Inside an oil-filled round can, a circuit board of 130 × 100 mm is carried from one end cap alone, so that board and cap slide in together. Measured from the cap's flat inner face, the board's centre is 80 mm away; its underside lies parallel to the can's axis and 22 mm from it, on 8 mm standoffs with 6 mm M3 studs at 120 × 90 mm centres. Both caps have collars with a 120 mm bore: the near one round that face, the far one starting at 141 mm, with its floor at 159 mm. The near cap's inner face has two M4 threads for the board's carrier, 7 mm deep and 50 mm apart, on a line 16 mm from the axis on the board's side. Twelve are needed a year, and the can is hoisted and shipped with the vehicle.

To hang a flat board off a flat cap I need one right angle, so the tray is laser-cut from 3 mm 5052-H32 sheet and bent once. That alloy bends without cracking at the 3 mm inside radius.

Its floor lies 30 mm from the can's axis, which leaves 8 mm for the standoffs. It runs 145 mm from the cap, level with the board's end and 14 mm short of the far cap's floor. There it has to enter the far collar: at 98 mm wide, its lower corner lies √(49² + 33²) = 59.1 mm from the axis, inside the 60 mm radius. A tray 3 mm wider would touch. So would one bent 1° too open, which is a usual error: its far end would lie 2.5 mm further out, and only √(60² − 49²) − 33 = 1.6 mm is free. Each tray is therefore checked with a square, and set by hand until that end is within 1 mm of its place.

The flange stands 25 mm high against the cap, with two 4.5 mm holes, 50 mm apart, for M4 screws. Four M3 threads go through the floor; 3 mm of sheet gives them six turns, enough for a light board. Sitting in oil, the tray needs no coating.

The model, in CadQuery:

```python
"""Card tray. The can's axis is the x axis, and the near cap's inner face lies at x = 12."""

import cadquery as cq

CLEARANCE = {2.5: 2.9, 3: 3.4, 4: 4.5, 5: 5.5, 6: 6.6, 8: 9, 10: 11, 20: 22}  # ISO 273, medium
CARD_TRAY_Z = -30
CARD_TRAY_T = 3
CARD_TRAY_HALF = 49
TAIL_BOARD = (130, 100)
TAIL_BOARD_X = 92


def corners(size, margin=5):
    return [(sx * (size[0] / 2 - margin), sy * (size[1] / 2 - margin)) for sx in (-1, 1) for sy in (-1, 1)]


CARD_TRAY_SCREWS = [(y, -16) for y in (25, -25)]

t, x, z, end = CARD_TRAY_T, 12, CARD_TRAY_Z, TAIL_BOARD_X + TAIL_BOARD[0] / 2
tray = (
    cq.Workplane("XZ")
    .polyline([(x, -8), (x, z - t), (end, z - t), (end, z), (x + t, z), (x + t, -8)])
    .close()
    .extrude(CARD_TRAY_HALF, both=True)
    .edges(cq.selectors.NearestToPointSelector((x + t, 0, z)))
    .fillet(t)
    .edges(cq.selectors.NearestToPointSelector((x, 0, z - t)))
    .fillet(2 * t)
)
tray = (
    tray.copyWorkplane(cq.Workplane("YZ", origin=(x, 0, 0)))
    .pushPoints(CARD_TRAY_SCREWS)
    .circle(CLEARANCE[4] / 2)
    .cutBlind(t)
)
tray = (
    tray.copyWorkplane(cq.Workplane("XY", origin=(TAIL_BOARD_X, 0, z - t)))
    .pushPoints(corners(TAIL_BOARD))
    .circle(3 / 2)
    .cutBlind(t)
)

result = tray
```
